- Sits between a flat metal plate and 54 small lenses in a stage light. It must press every lens down although their heights vary by a few tenths.
- The plate's underside is 1.4 mm above the lens rims. Rims are 20 mm across, and the plate has an 18 mm opening over each lens.
- Lenses, from the centre: 6 at radius 21.5 (first at 30°), 12 at 41.5 (15°), 18 at 62.5 (10°), 18 at 80.5 (0°), evenly spaced.
- Hexagonal pillars, 5.5 mm across flats, pass through: one central, six at radius 51 (0°), six at 87.5 (30°).
- Plate radius 96. Warm from the LEDs, for years.
- 20,000 a year, laid in by hand.

One sheet that covers all 54 lenses is quicker to lay than 54 rings. It is silicone foam, which keeps its spring when warm.

The sheet is 2 mm thick and the gap 1.4 mm, so it is squeezed by 0.6 mm. A lens that sits a few tenths low is still pressed, and a high one isn't overloaded.

Each light hole is 17.6 mm, which leaves a 1.2 mm ring of foam on the lens rim. It is 0.4 mm smaller than the plate's opening, so foam and not metal meets the lens. Pillar holes are 6.5 mm and clear the hexagon's corners.

The narrowest web, between a pillar hole and a light hole, is 3 mm. That is enough for a steel-rule die and for lifting the sheet without tearing it. At 190 mm across, the foam stays just inside the plate's edge.

The model, in CadQuery:

```python
"""Cushion. Foam under the front plate: it presses each lens on its holder, and so the board on its pad at each emitter"""

import math
import cadquery as cq


def polar(radius, degrees):
    return radius * math.cos(math.radians(degrees)), radius * math.sin(math.radians(degrees))


CUSHION_R, CUSHION_T, CUSHION_HOLE, PILLAR_AF = 95, 2, 17.6, 5.5  # the foam is squeezed to 1.4
LED_RINGS = [(6, 21.5, 30), (12, 41.5, 15), (18, 62.5, 10), (18, 80.5, 0)]  # count, radius, first angle
LED_PLACES = [(radius, first + 360 * k / count) for count, radius, first in LED_RINGS for k in range(count)]
LEDS = [polar(*place) for place in LED_PLACES]
PLATE_PILLARS = [(0, 0), *(polar(radius, first + 60 * k) for radius, first in ((51, 0), (87.5, 30)) for k in range(6))]

result = (
    cq.Workplane("XY")
    .circle(CUSHION_R)
    .pushPoints(PLATE_PILLARS)
    .circle((PILLAR_AF + 1) / 2)
    .pushPoints(LEDS)
    .circle(CUSHION_HOLE / 2)
    .extrude(CUSHION_T)
)
```
